- One of three arms that carry a cable chain's sheet steel tray beside a granite rail.
- Datum: the M6 threaded bush in the rail's top that holds the arm; y points outward.
- The rail's flat top ends at y = 42.
- A magnet track beside the bush ends at y = -11 and must not be touched.
- The tray, stainless and 95 mm wide, lies on the arm from y = 10.5 to 105.5. The screw must stay reachable beside it.
- Load: someone leans on the tray's outer edge with 300 N, over one arm.
- The room is clean and nothing may rust or flake. Annual need: 72.

The arm is a small cantilever over the rail's edge. With 300 N at the tray's outer edge the lever is 63.5 mm, so it must carry 19 N m there. A flat bar 30 mm wide and 6 mm thick has a section modulus of 180 mm³ and sees about 105 MPa, half of what 304 stands before it yields. At 4 mm it would see 238 MPa and bend.

It is 105 mm long, from y = -9 to 96. That leaves 2 mm to the magnet track and supports the tray across nearly its whole width. One 6.6 mm hole takes the M6 screw, whose head clears the tray's edge by 5.5 mm.

I cut it from 304 plate because it is welded to a stainless tray, and passivate both together after welding.

The model, in build123d:

```python
"""Tray support."""

from build123d import *

UP = (0, 0, 1)
FRONT = (1, 0, 0)
RIGHT = (0, 1, 0)
MIDDLE = [(0, 0)]


def span(size):
    """A span is (from, to), or one size about zero."""
    return sorted(size) if isinstance(size, (tuple, list)) else (-size / 2, size / 2)


CLEARANCE = {3: 3.4, 4: 4.5, 5: 5.5, 6: 6.6, 8: 9, 10: 11, 12: 13.5, 16: 17.5}
COUNTERBORE = {3: 6.5, 4: 8, 5: 10, 6: 11, 8: 15, 12: 20, 16: 26}
SUPPORT = (30, 105, 6)


def face(out, level, pattern=MIDDLE):
    """Places on the face that looks along out and lies at that coordinate; the pattern gives the other two coordinates."""
    k = [abs(v) for v in out].index(1)
    return [Plane((*p[:k], level, *p[k:]), x_dir=FRONT if k else RIGHT, z_dir=out).location for p in pattern]


def block(x, y, z, mode=Mode.ADD):
    spans = [span(x), span(y), span(z)]
    with Locations(tuple(low for low, _ in spans)):
        Box(*(high - low for low, high in spans), align=Align.MIN, mode=mode)


def drill(places, diameter, depth):
    with Locations(*places):
        Cylinder(diameter / 2, depth, align=(Align.CENTER, Align.CENTER, Align.MAX), mode=Mode.SUBTRACT)


def clear(places, m, depth, sink=0):
    """Clearance holes, counterbored sink deep."""
    drill(places, CLEARANCE[m], depth)
    if sink:
        drill(places, COUNTERBORE[m], sink)


with BuildPart() as part:
    block(SUPPORT[0], (-9, SUPPORT[1] - 9), (0, SUPPORT[2]))
    clear(face(UP, SUPPORT[2]), 6, SUPPORT[2])

result = part.part
```
